Please design the front of our power factor controller. It fits the standard 138 mm square door cutout, with a front 144 square. Mains boards sit behind it, and they get exchanged in service.

Origin: middle of the cutout, on the gasket's front; x right, y up, z outward.

- Gasket: 144 square outside, 137 inside.
- Case: 137 square, meets the bezel at z −10.
- Boards: front at z −12, four M3 screws on a 116 square. These also carry the clamp's inward pull.
- Window: 82 × 25 × 1, middle at y 35. The display behind it reaches z 3.
- Keys: 11 mm at (11, −4), (30, −4), (6.5, −17), (25.5, −17); 18 mm at (17, −40). Tops at z 7.5.
- Light pipes: 3 mm, x −31, y 2, −8, −18, −28, ending at z 6.

IP42, 40 °C. 120 a year, one a panel; dedicated tools are allowed below 300 mm.

Window seat, ten openings, board posts and a centring collar in one piece call for a moulding, and at 144 mm the tool is allowed. Mains lies behind it, so I choose flame-retardant PC-ABS.

The front is 7 mm high but nowhere solid, because thick plastic would sink as it cools. The fascia is 2.5 mm. It lies 1 mm below the rim, and its back is set down with it to keep that thickness. The rim is a 2 mm wall, which presses a narrow line into the gasket just outside the cutout.

The collar is 137 mm square, tapers by 1° and centres the bezel in the 138 mm cutout. It runs back 10 mm to meet the case.

Four posts reach the board at 12 mm. They take M3 inserts, since screws undone at each exchange would wear a plastic thread.

Key holes have 0.3 mm all round. The window drops into a 1 mm recess and ends flush, over a 75 × 17 mm opening.

The part in CadQuery (millimetres):

```python
"""Controller bezel."""

import math
import cadquery as cq

DRAFT = 1
WALL = 2.5
LABEL_T = 1
BEZEL = 144
BEZEL_T = 7
FASCIA = 122
CASE = 137
CASE_WALL = 2
SPIGOT_WALL = 1.6
CASE_SPLIT = 10
WINDOW_W, WINDOW_H, WINDOW_Y = 82, 25, 35
KEY_D, ENTER_D, ENTER_KEY = 11, 18, (17, -40)
AMBER_KEYS, WHITE_KEYS = [(11, -4), (6.5, -17)], [(30, -4), (25.5, -17)]
STATUS_LIGHTS = [(-31, 2 - 10 * k) for k in range(4)]
BOARD_HOLES = 116
DISPLAY_BOARD_Z = -12
FASCIA_Z = BEZEL_T - 1


def pad(w, h, r, zs, at=(0, 0), angle=0):
    """A rectangle with round corners, extruded from the first z to the second."""
    plane = cq.Plane((*at, zs[0]), (1, 0, 0), (0, 0, zs[1] - zs[0]))
    outline = cq.Sketch().rect(w, h).vertices().fillet(r)
    return cq.Workplane(plane).placeSketch(outline).extrude(abs(zs[1] - zs[0]), taper=angle)


def drafted_pad(w, h, r, zs):
    """A pad of that size at the first z, narrowing toward the second."""
    return pad(w, h, r, zs, angle=DRAFT)


def drafted_boss(d, zs, at):
    """A boss of that diameter at the second z, widening toward the first."""
    height = abs(zs[1] - zs[0])
    root = d / 2 + height * math.tan(math.radians(DRAFT))
    way = cq.Vector(0, 0, 1 if zs[1] > zs[0] else -1)
    return cq.Workplane().newObject(
        [cq.Solid.makeCone(root, d / 2, height, cq.Vector(x, y, zs[0]), way) for x, y in at]
    )


def corners(w):
    return [(i * w / 2, j * w / 2) for i in (-1, 1) for j in (-1, 1)]


back, frame, through, posts = FASCIA_Z - WALL, BEZEL_T - WALL, (0, BEZEL_T), corners(BOARD_HOLES)

body = (
    drafted_pad(BEZEL, BEZEL, 4, through)  # meter 144, IEC 61554
    .faces(">Z").edges().fillet(2)
    .cut(pad(FASCIA, FASCIA, 2, (FASCIA_Z, BEZEL_T)))
    .cut(drafted_pad(BEZEL - 2 * CASE_WALL, BEZEL - 2 * CASE_WALL, 3, (0, frame)))
    .union(drafted_pad(CASE, CASE, 3, (frame, -CASE_SPLIT)))  # centres it in the cutout
    .cut(drafted_pad(CASE - 2 * SPIGOT_WALL, CASE - 2 * SPIGOT_WALL, 1.5, (-CASE_SPLIT, frame)))
    .union(pad(FASCIA + 2 * CASE_WALL, FASCIA + 2 * CASE_WALL, 4, (back, frame)))
)

# The edges where the walls rise from the frame and the fascia
body = (
    body.edges()
    .filter(lambda e: any(abs(e.Center().z - z) < 0.005 for z in (frame, FASCIA_Z)))
    .fillet(0.7)
)

body = (
    body
    .cut(pad(WINDOW_W + 0.4, WINDOW_H + 0.4, 2, (FASCIA_Z - LABEL_T, FASCIA_Z), (0, WINDOW_Y)))
    .cut(pad(WINDOW_W - 7, WINDOW_H - 8, 1, through, (0, WINDOW_Y)))
    .cut(cq.Workplane().pushPoints(AMBER_KEYS + WHITE_KEYS).circle((KEY_D + 0.6) / 2).extrude(BEZEL_T))
    .cut(cq.Workplane().pushPoints([ENTER_KEY]).circle((ENTER_D + 0.6) / 2).extrude(BEZEL_T))
    .cut(cq.Workplane().pushPoints(STATUS_LIGHTS).circle(3.1 / 2).extrude(BEZEL_T))
    .union(drafted_boss(7.5, (back, DISPLAY_BOARD_Z), posts))
)

# The edges where the bosses rise from the back of the fascia
body = (
    body.edges()
    .filter(lambda e: any((e.Center() - cq.Vector(x, y, back)).Length < 0.01 for x, y in posts))
    .fillet(0.7)
)

result = (
    body
    .cut(drafted_boss(3.4, (DISPLAY_BOARD_Z, back), posts))
    .cut(cq.Workplane(origin=(0, 0, DISPLAY_BOARD_Z)).pushPoints(posts).circle(4 / 2).extrude(6))  # M3 inserts
)
```
